Eight a year are needed of the part that holds a rover wheel's axle bearings and bolts to the chassis plate. From the plate's outer face, z = 0 and outward: the gear motor's 35 mm boss stands out 2 mm; two 6003 bearings (17 × 35 × 10) sit at z = 10 to 20 and 32 to 42, and a 35 × 7 shaft seal at 43 to 50. The plate has four M4 threads on a 66 circle, at 45° to the motor's own four M4 cap screws on a 48 circle, whose heads (7 across, 4 high) stand on the plate. The worst load is 250 N upward at z = 46, with 175 N sideways at the ground, 115 below the axis. The surroundings are abrasive dust.

Everything that matters here is round and on one axis, so I turn it from aluminium 6061 and drill the flange afterwards.

One 35 mm bore size serves the motor's boss, both bearings and the seal. Between the bearings a land of 30 bore, from z = 20 to 32, gives each outer ring a shoulder 2.5 high; the bearings go in from opposite ends.

The barrel is 40 across, which leaves a 2.5 wall. At its root the load gives 250 × 40 + 175 × 115 = 30 N m on a section modulus of 2,600 mm³, or 12 MPa, so the wall is ample.

The flange is 77 across and 6 thick. Four 7.5 holes in it swallow the motor's screw heads, so it lies flat on the plate, and four 4.5 holes take its own screws.

The part in OpenSCAD (millimetres):

```openscad
// Drive housing.

$fn = 96;

M4_CLEAR = 4.5;
LEAD = 0.5;  // lead-in chamfer
GRIP = 0.01;  // interference of a bearing's seat
BEARING_OUTER = 35;  // 6003
BEARING_WIDTH = 10;
MOTOR_PCD = 48;
HOUSING_D = 40;
HOUSING_FLANGE = 77;
HOUSING_PCD = 66;
HOUSING_FOOT = 6;
HOUSING_LONG = 50;
BEARINGS_AT = [10, 32];
eps = 0.01;

module circle_of(d, count, start = 0) {
    for (k = [0 : count - 1])
        rotate([0, 0, start + 360 * k / count])
            translate([d / 2, 0, 0])
                children();
}

module foot_hole(d) {
    translate([0, 0, -eps])
        cylinder(d = d, h = HOUSING_FOOT + 2 * eps);
}

module drive_housing_profile() {
    seat = (BEARING_OUTER - GRIP) / 2;
    land = BEARING_OUTER / 2 - 2.5;
    inner = BEARINGS_AT[0] + BEARING_WIDTH;
    outer = BEARINGS_AT[1];
    flange = HOUSING_FLANGE / 2;
    tube = HOUSING_D / 2;

    polygon([
        [seat, LEAD], [seat + LEAD, 0],
        [flange - LEAD, 0], [flange, LEAD],
        [flange, HOUSING_FOOT - LEAD], [flange - LEAD, HOUSING_FOOT],
        [tube, HOUSING_FOOT],
        [tube, HOUSING_LONG - LEAD], [tube - LEAD, HOUSING_LONG],
        [seat + LEAD, HOUSING_LONG], [seat, HOUSING_LONG - LEAD],
        [seat, outer], [land, outer], [land, inner], [seat, inner],
    ]);
}

difference() {
    rotate_extrude()
        drive_housing_profile();
    circle_of(HOUSING_PCD, 4, 45)
        foot_hole(M4_CLEAR);
    circle_of(MOTOR_PCD, 4)
        foot_hole(7.5);  // the motor's screw heads lie in the larger holes
}
```
